- A white trim piece that makes the transition from a serving robot's body to its left arm.
- Datum: the shoulder's axis, which runs along x, y = 5 mm behind the drive axle and 1,021 mm above the floor. x counts from the robot's middle to its left.
- Inner side: the body's painted nylon flank. It is at x = 162 on the axis, leans out 1.8 degrees downward, and rounds away to the front, back and top.
- Outer side: the arm begins with a step of 84 mm diameter at x = 176.5.
- The arm's steel flange, 66 mm in diameter, goes in through the middle when the arm is fitted, and ends at x = 160. The arm's 32 mm tube stays in the hole, with four screw heads that reach out to 30 mm radius.
- As the nylon takes up moisture, the flank moves out by up to 1.3 mm and up by up to 4.6 mm. Nothing may touch.
- No load; wiped daily.
- 120 a year.

The underside has to follow a flank that curves away on three sides, while the outer face stays flat. Printing makes that shape without a tool at 120 a year. PETG is then filled and painted white like the body.

The face lies at x = 173. That leaves 3.5 mm to the arm: 1.3 mm for swelling, and the rest for scatter and paint. From a flat face of 56 mm radius the edge rounds over and runs out in a hollow blend at 71 mm. It ends 1 mm proud of the flank, because a feather edge would print badly and chip.

The hole is 76 mm, 5 mm larger in radius than the flange, and its centre is 2 mm low. When the body has risen by 4.6 mm, the hole is 2.6 mm high, so the flange stays clear. The arm's 84 mm step hides the hole in both positions. The disc is bonded by 2 mm of elastic polyurethane adhesive, in a recess of its underside from 44 to 64 mm radius. A plain glue line of 0.1 mm wouldn't last: the nylon grows by 0.8% (1.3 mm on 162 mm) and the PETG hardly at all, so at 71 mm radius they shift by 0.6 mm, about six times the glue's thickness. At the recess they shift by 0.5 mm at most. The rims on both sides of it stay free of glue and clear the flank by 0.1 mm. Where the flank rounds away at the top, it grows by 0.3 mm towards the outer rim, which takes up that clearance and can push the disc down by another 0.3 mm. Together that is 0.8 mm: too much for 1 mm of adhesive, but less than half of 2 mm. The adhesive is a two-part one, since hardly any damp air gets in to cure it.

CAD program (build123d, mm):

```python
"""Left shoulder disc, in its place on the robot: the origin is on the floor, midway between the drive wheels; x points to the robot's left, y to its rear and z up."""

import functools
import math
from build123d import *

BOND = 0.1  # from the flank to the rims, which stay free of glue
BEAD, BEAD_RING = 2, (44, 64)  # elastic adhesive between disc and flank: its thickness, and the radii of its recess
TORSO_BACK, TORSO_HALF, TORSO_FLARE, TORSO_CROWN = 160, 162, 1.8, 5
TORSO_EDGE, RIM_EDGE = (68, 62, 50), 46  # how far the round flanks reach in x, y and z, and in y at the fuller corners of the rim
TORSO_SIDE = [(-179, 400), (-177, 522), (-172, 640), (-167, 760), (-161, 880), (-152, 950), (-143, 1005), (-135, 1042), (-120, 1066), (-90, 1083),
              (-45, 1098), (10, 1110), (70, 1119), (112, 1125), (132, 1131), (147, 1134), (157, 1128), (TORSO_BACK, 1114)]  # y, z from the belly over the top, to the raised rim behind the neck
SWELL_DROP = 2  # the hole's centre lies this far below the shoulder's axis, since it rises by up to 4.6 as the body's nylon swells
SHOULDER = Vector(217, 5, 1021)
SHOULDER_HOLE = 76
DISC_X = 173
DISC_EDGE = 1
DISC = [(56, 1), (60, 0.95), (63.5, 0.75), (65.5, 0.45), (67.5, 0.17), (71, 0)]  # radius, and share of the height over the flank: round at its face, blended at its foot
X = Vector(1, 0, 0)
Z = Vector(0, 0, 1)
CUT = Mode.SUBTRACT


def sind(a):
    return math.sin(math.radians(a))


def cosd(a):
    return math.cos(math.radians(a))


def tand(a):
    return math.tan(math.radians(a))


def circle_of(d, count, start=0):
    return [(d / 2 * cosd(start + 360 * k / count), d / 2 * sind(start + 360 * k / count)) for k in range(count)]


def bore(starts, way, d, depth):
    add([Solid.make_cylinder(d / 2, depth, Plane(s, z_dir=way)) for s in starts], mode=CUT)


@functools.cache
def torso_profile():
    points = [(0, y, z) for y, z in TORSO_SIDE]
    front = Edge.make_spline(points, tangents=[Vector(points[1]) - Vector(points[0]), -Z])
    return Wire([front, Edge.make_line(points[-1], (0, TORSO_BACK, TORSO_SIDE[0][1]))])


def torso_point(along, across, wall=0):
    """A point of the torso, along its side profile (0 to 1) and across it (to 1 the front, to 2 the round flank), a wall under the skin."""
    def skin(s, t):
        p, flank = torso_profile() @ min(max(s, 0), 1), 90 * max(abs(t) - 1, 0)
        flat, inset, low = 1 - TORSO_EDGE[0] / TORSO_HALF, 1 - cosd(flank), TORSO_SIDE[0][1]
        share = flat * min(abs(t), 1) + (1 - flat) * sind(flank)
        height = (p.Z - low) / (TORSO_SIDE[-1][1] - low)
        reach = TORSO_EDGE[1] + (RIM_EDGE - TORSO_EDGE[1]) * height ** 8 * max(p.Y / TORSO_BACK, 0) ** 2
        y = p.Y * (1 - inset * reach / TORSO_BACK) + TORSO_CROWN * share ** 2 * (TORSO_BACK - p.Y) / (2 * TORSO_BACK)
        z = p.Z - inset * TORSO_EDGE[2] * height
        return Vector(math.copysign(share, t) * (TORSO_HALF + (SHOULDER.Z - z) * tand(TORSO_FLARE)), y, z)
    if abs(across) == 2:
        normal = Vector(math.copysign(cosd(TORSO_FLARE), across), 0, sind(TORSO_FLARE))
    else:
        normal = (skin(along, across + 0.001) - skin(along, across - 0.001)).cross(skin(along + 0.0001, across) - skin(along - 0.0001, across)).normalized()
    return skin(along, across) - normal * wall


@functools.cache
def torso(wall=0):
    """The torso, lofted from flank to flank, or what lies a wall inside it."""
    along = [v / 1000 for v in (0, 60, 120, 180, 240, 290, 330, 355, 370, 380, 390, 400, 415, 435, 460, 485, 510, 530, 542, 550, 557, 564, 571, 578, 585, 593, 605, 625, 660, 720, 800, 900, 1000)]
    half = [0.25, 0.5, 0.7, 0.82, 0.91, 0.97, 1.03, 1.1, 1.2, 1.32, 1.45, 1.6, 1.75, 1.88, 2]
    sections = []
    for across in [-t for t in half[::-1]] + [0] + half:
        points = [torso_point(s, across, wall) for s in along]
        sections.append(Wire([Edge.make_spline(points, parameters=along), Edge.make_line(points[-1], points[0])]))
    return Solid.make_loft(sections)


def hit(body, point, way):
    """The nearest place where a line through this point meets the body's skin."""
    return min((p for p, _ in body.find_intersection_points(Axis(point, way))), key=lambda p: (p - point).length)


def bead_room():
    """The recess for the elastic adhesive, and what lies under it in the torso."""
    centre = (0, SHOULDER.Y, SHOULDER.Z)
    with BuildPart() as p:
        add(Solid.make_cylinder(BEAD_RING[1], 200, Plane(centre, z_dir=X)))
        bore([centre], X, 2 * BEAD_RING[0], 200)
        add(torso(-BEAD), mode=Mode.INTERSECT)
    return p.part


@functools.cache
def make_left_shoulder_disc():
    def rim(radius, x_over):
        feet = [hit(torso(-DISC_EDGE), Vector(DISC_X, SHOULDER.Y + y, SHOULDER.Z + z), X) for y, z in circle_of(2 * radius, 24, -90)]
        return Edge.make_spline([(x_over(foot.X), foot.Y, foot.Z) for foot in feet], periodic=True, parameters=list(range(len(feet) + 1)))

    rims = [rim(radius, lambda x: x + share * (DISC_X - x)) for radius, share in DISC]
    root = rim(DISC[0][0], lambda x: DISC_X - 45)
    with BuildPart() as p:
        add(Solid(Shell([Face(Wire([rims[0]])), *Shell.make_loft([Wire([r]) for r in rims]).faces(), Face.make_surface_from_curves(rims[-1], root), Face(Wire([root]))])))
        add(torso(-BOND), mode=CUT)
        add(bead_room(), mode=CUT)
        bore([(0, SHOULDER.Y, SHOULDER.Z - SWELL_DROP)], X, SHOULDER_HOLE, 200)
    return p.part


result = make_left_shoulder_disc()
```
